60,000 spokes a year, three to each steering wheel. Each one ties the hub to the rim inside a soft covering. Measure from the steering axis and from the plane through the rim's middle.

Inner end: a 5 mm steel hub plate, its underside 21 mm below the plane and its edge 74.5 mm out. Its slot will be cut to suit the spoke and can start 45.5 mm out. The motor's top, 26.5 mm below the plane, extends to 85 mm radius and doesn't turn.

Outer end: a 14 mm steel tube, centred in the plane at 190.5 mm radius.

Between them, a plastic cover snaps on at 92 to 95 mm, and needs a round, level length centred 19 mm below the plane. The covering outside that is about 26 mm wide and 23 mm deep.

Worst load: a driver's 200 N, straight down on the rim above one spoke.

A round bar suits the snap, the weld and the soft covering alike, and needs only cutting and one bend. It is S355, which welds readily.

The diameter comes from the driver's weight. At the plate's edge the moment is 200 × 116 = 23 N m. A 12 mm rod sees 137 MPa, well under its 355 MPa yield; a 10 mm rod would see 236 MPa, too near for a load that repeats.

The rod starts 48 mm out and lies level, 19 mm below the rim's plane. Its lowest line clears the motor by 1.5 mm. It stays straight past the cover's snap, then bends up by 12.4° at 104 mm and heads for the tube's centre. The bend radius of 30 mm is two and a half diameters, gentle for this steel.

The outer end is cut square and stops 0.15 mm short of the tube, so that all three rods drop into the hoop before welding.

The part in FreeCAD (millimetres):

```python
"""Spoke rod."""

import math
import FreeCAD as App
import Part
from FreeCAD import Vector

WHEEL_D = 410
GRIP_D = 29
RIM_R = (WHEEL_D - GRIP_D) / 2
ROD_D = 12
ROD_Z = -19
ROD_START = 48
ROD_KNEE = 104
ROD_BEND_R = 30
TUBE_D = 14
ROD_RISE = math.degrees(math.atan2(-ROD_Z, RIM_R - ROD_KNEE))


def polar(radius, degrees):
    return radius * math.cos(math.radians(degrees)), radius * math.sin(math.radians(degrees))


ROD_SLOPE = math.hypot(RIM_R - ROD_KNEE, ROD_Z) - TUBE_D / 2 - 0.15  # from the knee to the rim tube
slope = ROD_SLOPE

run, rise = polar(slope, ROD_RISE)
setback = ROD_BEND_R * math.tan(math.radians(ROD_RISE / 2))  # from the knee to each end of the bend
bend_start = Vector(ROD_KNEE - setback, 0, ROD_Z)
dx, dz = polar(setback, ROD_RISE)
bend_end = Vector(ROD_KNEE + dx, 0, ROD_Z + dz)

straight = Part.makeCylinder(
    ROD_D / 2, ROD_KNEE - setback - ROD_START, Vector(ROD_START, 0, ROD_Z), Vector(1, 0, 0)
)
section = Part.Face(Part.Wire(Part.makeCircle(ROD_D / 2, bend_start, Vector(1, 0, 0))))
bend = section.revolve(bend_start + Vector(0, 0, ROD_BEND_R), Vector(0, -1, 0), ROD_RISE)
sloped = Part.makeCylinder(ROD_D / 2, slope - setback, bend_end, Vector(run, 0, rise))
rod = straight.multiFuse([bend, sloped]).removeSplitter()

result = rod
Part.show(result)
```
